The left rack ear of a server needs its housing; 50,000 a year, indoors, handled daily. Datum: middle of the ear's flat bracket, 21.8 × 85; x toward the server, y up, z forward, mm.

- Thread-forming 2.2 mm screws come through the bracket at x −6.4, y 0 and 28.5, and reach z 6.5.
- The server's locking front ends at x 11.4. Its bolt, 10 wide, enters 3.2 deep at y 0, z 18 to 22.7, and may pull forward with 100 N.
- A flap 17.4 wide, y −8.4 to −39.4, swings up 90° on a 2 mm pin at y −11.9, z 22.8, for a rack screw behind.
- A spring, 3.3 inside, pushes rearward with 5 N from x 6.6, y −23.9, z 19.
- At x 0.8: 8 mm buttons at y 23.6 and 33.3; 3.4 mm lamps at y −5.2, 0.1, 5.4, 10.7, 16.
- Circuit board: front face z 15.5, 2.2 mm thread-forming screws at x 5.8, y 10.6 and 28.5.
- A 3.2 cable leaves toward the server at y 32, z 7.5.

So many small seats in one shell call for a moulding. I choose flame-retardant PC-ABS, painted, with 1.6 side walls, a 1.8 front and 0.6° draft. It covers the bracket's full outline and is 25.5 deep, so the flap's pin has material around it.

Everything that can be is formed along z: the holes for buttons and lamps, with 0.4 and 0.2 clearance, and the bosses for the circuit board. Three long bosses reach back to the bracket and take its screws. Only the pin's holes and the bolt's window need side cores.

The window is 11 × 6.1 and leaves 2.4 of material ahead of it to hold the bolt. The pin's holes are 1.95, so they grip the 2 mm pin while the flap turns on it.

The third boss is there for the bolt's 100 N. The brief's two screws stand beyond the lamps, so with them alone the pull, at x 9.9, bends the front along the lamps' row with 100 × 9.1 = 910 N·mm. Between the holes only 14.3 of the front's width is left there, 1.8 thick: 910 / (14.3 × 1.8² / 6) = 118 MPa, where PC-ABS yields near 55, and the end walls are too far off to help much. A third screw at x 8.7, y 0 stands 1.2 from the pull and leaves that row at most 120 N·mm, or 16 MPa.

Its boss is 4.8 wide and runs from x 6.6 into the side wall; the circuit board ends at x 6.5 beside it. The window is cut through the boss to x 6.5 to let the bolt in, so the pull goes round the window through the side wall. Ahead of the window the front spans 11, and is 8 wide from the lamps to its edge: (100 × 11 / 8) / (8 × 1.8² / 6) = 32 MPa. I ask the bracket's designer for a third hole at x 8.7, y 0, 2.4 wide and sunk to 4.2 from behind, for one more of the same screws. The bracket runs on toward the server at that height, so the head has metal all round.

The flap has 0.3 at each side and shuts on a step at its lower end, where a notch 12 wide lets a fingertip under. The spring sits on a small shelf with a 3 mm peg inside its coils.

The model, in FreeCAD:

```python
"""Left ear cap."""

import FreeCAD as App
import Part
from FreeCAD import Vector
import math

WALL = 2
DRAFT = 0.6
CABLE_RUN = 75
FACE_H, FACE_Z = 85, 43
EAR_W = 21.8
EAR_D = 25.5
EAR_WALL = 1.6
CAP_SCREW_X, CAP_SCREWS = 6.4, (0, 28.5)  # outward from the ear's middle; above the face's middle
FLAP_W, FLAP_H, FLAP_R, FLAP_OPEN = 17.4, 31, 3.5, 90
FLAP_Y, FLAP_Z = -11.9, 22.8  # its pin, in the cap
LAMP_X = 0.8
BUTTONS = (23.6, 33.3)
BUTTON_D = 8
LAMPS = [-5.2 + 5.3 * i for i in range(5)]
PANEL_SCREWS, PANEL_TOP = [(5.8, 10.6), (5.8, 28.5)], 15.5  # the left ear's board
HOOK_SPRING, HOOK_SEATS = (6.6, -12), (3.8, 20.3)  # inward and below the pin; behind it
BOLT_WINDOW = (17, 23.1)  # in the cap, from the bracket
BOLT_SCREW_X = 8.7  # a third cap screw, behind the bolt


def block(x0, x1, y0, y1, z0, z1, draft=0):
    narrowing = abs(z1 - z0) * math.tan(math.radians(draft))
    low, high = (0, narrowing) if z1 > z0 else (narrowing, 0)
    # a wedge tapers along Y, so it is stood upright afterwards
    wedge = Part.makeWedge(
        x0 + low, min(z0, z1), -y1 + low, -y1 + high, x0 + high,
        x1 - low, max(z0, z1), -y0 - low, -y0 - high, x1 - high,
    )
    return wedge.rotated(Vector(0, 0, 0), Vector(1, 0, 0), 90)


def rounds(places, d, start, end, draft=0):
    height = abs(end - start)
    direction = Vector(0, 0, 1 if end > start else -1)
    narrowing = height * math.tan(math.radians(draft))
    solids = []
    for x, y in places:
        base = Vector(x, y, start)
        if draft:
            solids.append(Part.makeCone(d / 2, d / 2 - narrowing, height, base, direction))
        else:
            solids.append(Part.makeCylinder(d / 2, height, base, direction))
    return Part.makeCompound(solids)


def ear_body(height, inset=0):
    x, y = EAR_W / 2 - inset, FACE_H / 2 - inset
    big, small = 6 - inset, 0.8
    narrowing = height * math.tan(math.radians(DRAFT))
    body = block(-x, x, -y, y, 0, height, DRAFT)
    for cx, cy, r, turn in (
        (x - small, y - small, small, 0),
        (big - x, y - big, big, 90),
        (big - x, big - y, big, 180),
        (x - small, small - y, small, 270),
    ):
        # each sharp corner gives way to a quarter cone
        place = App.Placement(Vector(cx, cy, 0), App.Rotation(Vector(0, 0, 1), turn))
        corner = Part.makeBox(r + 1, r + 1, height)
        corner.Placement = place
        quarter = Part.makeCone(r, r - narrowing, height, Vector(0, 0, 0), Vector(0, 0, 1), 90)
        quarter.Placement = place
        body = body.cut(corner).fuse(quarter)
    return body.removeSplitter()


inner, flap_low, swing = EAR_D - 1.8, FLAP_Y + FLAP_R - FLAP_H, math.radians(FLAP_OPEN)
sill = FLAP_Y + (FLAP_R - (EAR_D - FLAP_Z) * math.cos(swing + 0.08)) / math.sin(swing + 0.08)
cable_y = CABLE_RUN - FACE_Z

hollow = ear_body(inner, EAR_WALL)
hollow = hollow.cut(block(-EAR_W, EAR_W, -FACE_H, flap_low + 4, EAR_D - 2.6, EAR_D))  # the flap shuts on this step
hollow = hollow.fuse(block(EAR_W / 4, EAR_W, cable_y - 2.3, cable_y + 2.3, 0, 12, DRAFT))  # the cable's way out

cap = ear_body(EAR_D)
top_edges = [e for e in cap.Edges if all(abs(v.Z - EAR_D) < 1e-5 for v in e.Vertexes)]
cap = cap.makeFillet(0.5, top_edges).cut(hollow)

# square at the top, where the flap swings through
opening_z = FLAP_Z + FLAP_R - WALL
opening = block(-FLAP_W / 2 - 0.3, FLAP_W / 2 + 0.3, flap_low - 0.3, sill, opening_z, opening_z + 3)
low_corners = [
    e
    for e in opening.Edges
    if abs(e.Vertexes[0].Z - e.Vertexes[1].Z) > 1 and e.CenterOfMass.y < flap_low
]
opening = opening.makeFillet(4.3, low_corners)
cap = cap.cut(opening).cut(
    block(-FLAP_W / 2 - 0.3, FLAP_W / 2 + 0.3, flap_low + 4, sill, inner - 0.1, EAR_D)
)

cap_screws = [(-CAP_SCREW_X, y) for y in CAP_SCREWS]
cap = cap.fuse(rounds(cap_screws, 4.8, inner, 0, DRAFT))
for y in CAP_SCREWS:
    cap = cap.fuse(block(0.8 - EAR_W / 2, -CAP_SCREW_X, y - 2, y + 2, inner, 0, DRAFT))
cap = cap.fuse(block(BOLT_SCREW_X - 2.1, EAR_W / 2 - 0.8, -2.4, 2.4, inner, 0, DRAFT))  # takes the bolt's pull to the bracket
cap = cap.cut(rounds([*cap_screws, (BOLT_SCREW_X, 0)], 1.8, 0, 8, DRAFT))

pin = Part.makeCylinder(1.95 / 2, 2 * EAR_W, Vector(-EAR_W, FLAP_Y, FLAP_Z), Vector(1, 0, 0))
cap = cap.cut(pin)
cap = cap.cut(block(-6, 6, -FACE_H, flap_low + 4, EAR_D - 4.5, EAR_D))  # lets a fingertip under the flap

x, y, z = HOOK_SPRING[0], FLAP_Y + HOOK_SPRING[1], FLAP_Z - HOOK_SEATS[0]
cap = cap.fuse(block(x - 2.4, EAR_W / 2 - 1, y - 2.4, y + 2.4, z, z + 1.8))  # seat and peg of the spring that pushes rearward
cap = cap.fuse(block(FLAP_W / 2 + 0.3, EAR_W / 2 - 1, y - 2.4, y + 2.4, z, inner))
cap = cap.fuse(rounds([(x, y)], 3, z, z - 2.5, 3))

cap = cap.cut(rounds([(LAMP_X, y) for y in BUTTONS], BUTTON_D + 0.4, inner, EAR_D))
cap = cap.cut(rounds([(LAMP_X, y) for y in LAMPS], 3.6, inner, EAR_D))
cap = cap.fuse(rounds(PANEL_SCREWS, 4.4, inner, PANEL_TOP, DRAFT))
cap = cap.cut(rounds(PANEL_SCREWS, 1.8, PANEL_TOP, PANEL_TOP + 7, DRAFT))
cap = cap.cut(block(BOLT_SCREW_X - 2.2, EAR_W, -5.5, 5.5, *BOLT_WINDOW))  # takes the bolt, through the third boss

result = cap.removeSplitter()
Part.show(result)
```
